Stacked in three rows, each 25.5 mm long, this sheet is the magnetic core of a low-inertia servo rotor that gives 20.3 N m at peak. Each row carries eight glued magnets at 45 degrees, with an inner radius of 23.25 mm and 42 degrees wide, and successive rows must stand 5 degrees apart, although all share one straight 4 mm key that reaches 14 mm from the axis on a 25.04 mm shaft. The price allows only one kind of sheet, the pole pitch must not depend on a gluing jig, and 918,000 sheets are needed a year.

One die has to serve all three rows. The sheet therefore has three key notches, at 0, 130 and 260 degrees. The step is three pole pitches less 5 degrees, so a row placed on the next notch is skewed by 5 degrees while its magnets otherwise fall in line.

Electrical steel M400-50A, 0.5 mm thick, is stamped to size and bonded into packs of 51. The bore is 25.1 mm, which leaves 0.03 mm a side for retaining compound. The notches are 4.04 mm wide and clear the key's top by 0.15 mm.

Eight nibs on the 46.5 mm rim, 1.1 mm wide and 0.8 mm high, set the magnets' pitch with 0.06 mm of play on each side. Under the middle of each pole, where little flux runs, is a 6 mm hole on a 36 mm circle. Over the whole core the holes remove 0.13 kg at 18 mm radius, or 0.00004 kg m2. The narrowest bridge, between hole and notch, is about 0.8 mm, still wider than the sheet is thick.

CAD program (CadQuery, mm):

```python
"""Rotor lamination."""

import cadquery as cq

SHEET_T = 0.5
PUNCH_R = 0.25
POLES = 8
ROWS = 3
ROW_SKEW = 5
ROW_TURN = 3 * 360 / POLES - ROW_SKEW  # between the three key notches of a sheet; each row takes another one, which gives the skew
CORE_D, CORE_BORE, CORE_HOLE, CORE_HOLE_CIRCLE = 46.5, 25.1, 6, 36
CORE_NOTCH_W = 4.04
CORE_NOTCH_TO = 14.15
NIB_W, NIB_H = 1.1, 0.8  # between the magnets, with 0.06 of play on each side

sheet = (
    cq.Workplane("XY")
    .circle(CORE_D / 2)
    .circle(CORE_BORE / 2)
    .extrude(SHEET_T)
    .polarArray(CORE_D / 2, 180 / POLES, 360, POLES)
    .rect(2 * NIB_H, NIB_W)
    .extrude(SHEET_T)
    .polarArray(CORE_NOTCH_TO - 2, 90 - ROW_TURN, ROW_TURN, ROWS, fill=False)
    .rect(4, CORE_NOTCH_W)
    .cutBlind(SHEET_T)
    .edges("|Z")
    .fillet(PUNCH_R)
)

# one under each pole, where little flux runs, to lower the inertia
holes = (
    cq.Workplane("XY")
    .polarArray(CORE_HOLE_CIRCLE / 2, 0, 360, POLES)
    .circle(CORE_HOLE / 2)
    .extrude(SHEET_T)
)

result = sheet.cut(holes)
```
